We lock a sliding spindle in a bench gauge by pushing a small loose piece under it. Please design that piece.

The spindle is hardened steel, 19.96 mm in diameter; use its axis as datum. A 15 mm bore crosses at right angles, its own axis 15 mm below the datum. An M8 screw runs along this bore. The screw's 12 mm shoulder pushes your piece from the front, and stands 16 mm in front of the datum when locked. A snap ring on the screw, 8.8 mm outside, has its near face 12.6 mm beyond the shoulder and pulls the piece back.

The piece can turn with the screw, so its angle is never known. The screw pushes with about 190 N. Half a turn back, 0.6 mm, must free the spindle, and the spindle must not be marked. Quantity: 4,000 a year, for use on an oily indoor bench.

Since the angle is unknown, the working face has to be the same all round. I make the piece a body of revolution: a 14.9 mm cylinder with a hollow flank at its leading end. The flank is an arc of the spindle's own 9.98 mm radius, swept round the screw's axis at 15 mm. It therefore touches the spindle along an arc and not at a point.

The flank takes up the last 3 mm and narrows the end to 11.3 mm. There it meets the spindle about 30° from the vertical, so 190 N along the screw lifts the spindle with up to 320 N, before friction, and a 0.6 mm retreat opens about 0.3 mm.

The length of 12.5 mm leaves 0.1 mm before the snap ring. The 8.1 mm hole slides on the screw and leaves 1.6 mm of wall at the thin end.

Brass C360 is softer than the spindle and turns cleanly. The piece is turned, drilled, parted off and tumbled.

CAD program (FreeCAD, mm):

```python
"""Lock wedge.

Z runs along the screw's axis, from the end that the shoulder pushes (Z = 0) to the thin end.
The spindle's axis, the brief's datum, crosses at Z = 16, 15 mm to the side.
"""

import FreeCAD as App
import Part
from FreeCAD import Vector

CASE_BORE = 20
PLAY = 0.04
LOCK_DROP = 15
WEDGE_D = 14.9
WEDGE_Y = -16
WEDGE_L = 12.5
WEDGE_HOLE = 8.1
CHAMFER = 0.5

# its hollow flank runs all round, and bears under the case spindle however it is turned
flank = Part.makeTorus(LOCK_DROP, (CASE_BORE - PLAY) / 2, Vector(0, 0, -WEDGE_Y))

wedge = Part.makeCylinder(WEDGE_D / 2, WEDGE_L)
wedge = wedge.makeChamfer(CHAMFER, [e for e in wedge.Edges if e.BoundBox.ZMax < 0.01])
wedge = wedge.cut(Part.makeCylinder(WEDGE_HOLE / 2, WEDGE_L + 2, Vector(0, 0, -1)))
wedge = wedge.cut(flank)

result = wedge
Part.show(result)
```
